- Covers the front of a flying camera head against dust, wind and knocks. Datum: the tilt axis in the middle of the head; distances ahead of it.
- Frame behind: 200 x 200 mm outside, corners of 19 mm radius, front edge 13 mm ahead.
- Fixing: four metal tabs with M3 threads at x = ±66, 19 mm ahead, their outer faces 95 mm above and below the axis.
- Lens: 114 mm front, 166 mm ahead. It trims 8 mm either way and swings 2 degrees.
- Lens drive: 40 mm wide, 45 to 115 mm ahead, reaching 70 mm up.
- The head tilts to straight down while standing, with the ground 197 mm below the axis.
- It must be light, and smooth in the wind.
- 300 a year.

A closed, double-curved shell is wanted in the same form each time, so it is moulded in glass-filled nylon. The form is kept to what a two-part mould can release: everything narrows forward, by about 1 degree above and below and more at the sides. Only the four screw holes lie across the draw, so they are drilled and countersunk after moulding.

At the frame the section is a rounded square, 200 x 198 mm. It turns into an upright oval round the lens, which sheds wind better than a box. The wall is 2.2 mm.

The nose curves out to 177 mm ahead in the middle. Its farthest edge is about 190 mm from the tilt axis, so it passes 7 mm over the ground.

The mouth is 146 mm across. That leaves 16 mm round the lens, of which the 2 degree swing uses about 6.

Pads inside the rim rest on the four tabs, and countersunk screws keep the outside flush.

The model, in CadQuery:

```python
"""Front shroud."""

import math
import cadquery as cq

CLEAR = {2.5: 2.9, 3: 3.4, 4: 4.5, 5: 5.5}
BOX_HALF = 100
BOX_T = 5
SHROUD_SCREWS = (66, 19)
SHROUD_SEAT = 98.3
SHROUD_T, MOUTH_D = 2.2, 146
FRONT_ROWS = [(13, 100, 99, 12), (40, 98, 98.5, 8.5), (70, 93, 98, 5), (100, 86, 97.5, 3.2), (130, 81, 97, 2.4), (160, 79, 96.5, 2.15), (190, 77, 96, 2)]


def squircle(y, half_x, half_z, fullness):
    """A closed curve between an ellipse and a square, through evenly spaced points."""
    fine = [
        cq.Vector(half_x * math.cos(t) ** (2 / fullness), y, half_z * math.sin(t) ** (2 / fullness))
        for t in (k * math.pi / 800 for k in range(400))
    ] + [cq.Vector(0, y, half_z)]
    run = [0]
    for a, b in zip(fine, fine[1:]):
        run.append(run[-1] + (b - a).Length)
    quarter = []
    for k in range(12):
        s = run[-1] * k / 12
        i = max(j for j, r in enumerate(run) if r <= s)
        quarter.append(fine[i] + (fine[i + 1] - fine[i]) * ((s - run[i]) / (run[i + 1] - run[i])))
    half = quarter + [fine[-1]] + [cq.Vector(-p.x, y, p.z) for p in quarter[:0:-1]]
    points = half + [cq.Vector(-p.x, y, -p.z) for p in half]
    return cq.Wire.assembleEdges([cq.Edge.makeSpline(points, periodic=True, parameters=list(range(49)))])


def shroud_body(rows, wall=0.0):
    return cq.Workplane(obj=cq.Solid.makeLoft([squircle(-y, x - wall, z - wall, n) for y, x, z, n in rows]))


def nose(inset):
    """The side view of the closed end, through the full width."""
    return (
        cq.Workplane("YZ", origin=(-110, 0, 0))
        .moveTo(inset - 159, 110)
        .threePointArc((inset - 177, 0), (inset - 159, -110))
        .lineTo(0, -110)
        .lineTo(0, 110)
        .close()
        .extrude(220)
    )


def pad(sx, sz, y, half, z):
    x = sx * SHROUD_SCREWS[0]
    return cq.Wire.makePolygon(
        [cq.Vector(x + dx, -y, sz * h) for dx, h in ((-half, z), (half, z), (half, 110), (-half, 110))],
        close=True,
    )


# A shroud's outside, and the room in it with its openings
skin = shroud_body(FRONT_ROWS).intersect(nose(0))
room = shroud_body(FRONT_ROWS, SHROUD_T).intersect(nose(SHROUD_T))
for sx, sz in ((1, 1), (1, -1), (-1, 1), (-1, -1)):  # pads for the tabs
    room = room.cut(
        cq.Workplane(
            obj=cq.Solid.makeLoft(
                [pad(sx, sz, 12, 5.5, BOX_HALF - BOX_T + 0.15), pad(sx, sz, 112, 7, BOX_HALF - BOX_T - 0.95)],
                True,
            )
        )
    )
mouth = cq.Solid.makeCone(MOUTH_D / 2 + 0.2, MOUTH_D / 2 - 0.2, 20, cq.Vector(0, -160, 0), cq.Vector(0, -1, 0))
room = room.union(cq.Workplane(obj=mouth))

shell = skin.cut(room)

screw = (
    cq.Workplane("XZ")
    .polyline([(0, -6), (CLEAR[3] / 2, -6), (CLEAR[3] / 2, -1.66), (4.36, 1), (0, 1)])
    .close()
    .revolve(360, (0, 0, 0), (0, 1, 0))
)
for sx in (1, -1):
    upper = screw.translate((sx * SHROUD_SCREWS[0], -SHROUD_SCREWS[1], SHROUD_SEAT))
    shell = shell.cut(upper).cut(upper.mirror("XY"))

result = shell
```
